Please design the piece that keeps a shaft bearing at the bottom of its seat in a vacuum housing.

Zero is the rear face of a circlip in the 32.02 mm bore; your part is drawn forward against it. The bearing's front face lies at 5.8 mm. Only its outer ring, 32 mm outside and 25.6 mm inside, may be touched, and it should have less than 0.1 mm of end play. On the 12 mm shaft a snap ring, 14 mm across, fills the last millimetre before the bearing.

Four stainless screws, silver plated against galling, come from the front and reach to 3.8 mm: three M2 on a 20 mm circle at 0, 120 and 240 degrees, and one M3 on a 26 mm circle at 150 degrees, all counted clockwise as seen from the front.

The shaft can pull towards the circlip with 60 N. Gas must pass along the shaft. It bakes at 120 °C. Yearly need: 300.

Two things have to fit in 5.8 mm: enough thread for the screws, and room for the snap ring that turns in front of the bearing. A shallow cup does both.

Its plate is 4 mm thick, so the screws, which reach 3.8 mm, use nearly all of it and do not stick out. Behind it a rim, 28 mm inside and 31.8 mm outside, runs on to 5.75 mm. The rim meets only the outer ring and leaves it 0.05 mm of play. The snap ring turns inside the cup, 0.8 mm behind the plate.

The 16 mm hole leaves 2 mm round the shaft for gas. All threads run right through, so none becomes a trapped volume; the M3 one just cuts into the rim's bore.

It is turned from 304 bar, then drilled and tapped.

The part in OpenSCAD (millimetres):

```openscad
// Bearing retainer.

$fn = 96;

EPS = 0.01;
EDGE = 0.3;  // broken edges
SLIP = 0.05;  // end play left to the bearing
LOOSE = 0.2;  // play of what only lies in a bore
M2 = 2;
M3 = 3;
FRONT_OD = 32;  // 6201
CLIP_T = 1.2;
SUNK_SCREWS = 3;
SUNK_PCD = 20;
LOCK_PCD = 26;
LOCK_ANGLE = 150;  // the lock screw stands between the circlip's lugs, so that it cannot close
CLIP_AT = 18;
FRONT_VAC_AT = 25;
CAN_BORE = 28;
RETAINER_AT = CLIP_AT + CLIP_T;
RETAINER_PLATE = 4;
RETAINER_BORE = 16;
RETAINER_L = FRONT_VAC_AT - RETAINER_AT - SLIP;
RETAINER_OD = FRONT_OD - LOOSE;

module half_section() {
    polygon([
        [RETAINER_BORE / 2, 0],
        [RETAINER_OD / 2, 0],
        [RETAINER_OD / 2, RETAINER_L - EDGE],
        [RETAINER_OD / 2 - EDGE, RETAINER_L],
        [CAN_BORE / 2, RETAINER_L],
        [CAN_BORE / 2, RETAINER_PLATE],
        [RETAINER_BORE / 2, RETAINER_PLATE]
    ]);
}

module hole(d, pcd, angle) {
    rotate([0, 0, angle])
        translate([pcd / 2, 0, -EPS])
            cylinder(d = d, h = RETAINER_L + 2 * EPS);
}

module retainer() {
    difference() {
        rotate_extrude() half_section();
        for (i = [0 : SUNK_SCREWS - 1])
            hole(M2, SUNK_PCD, i * 360 / SUNK_SCREWS);
        hole(M3, LOCK_PCD, LOCK_ANGLE);
    }
}

retainer();
```
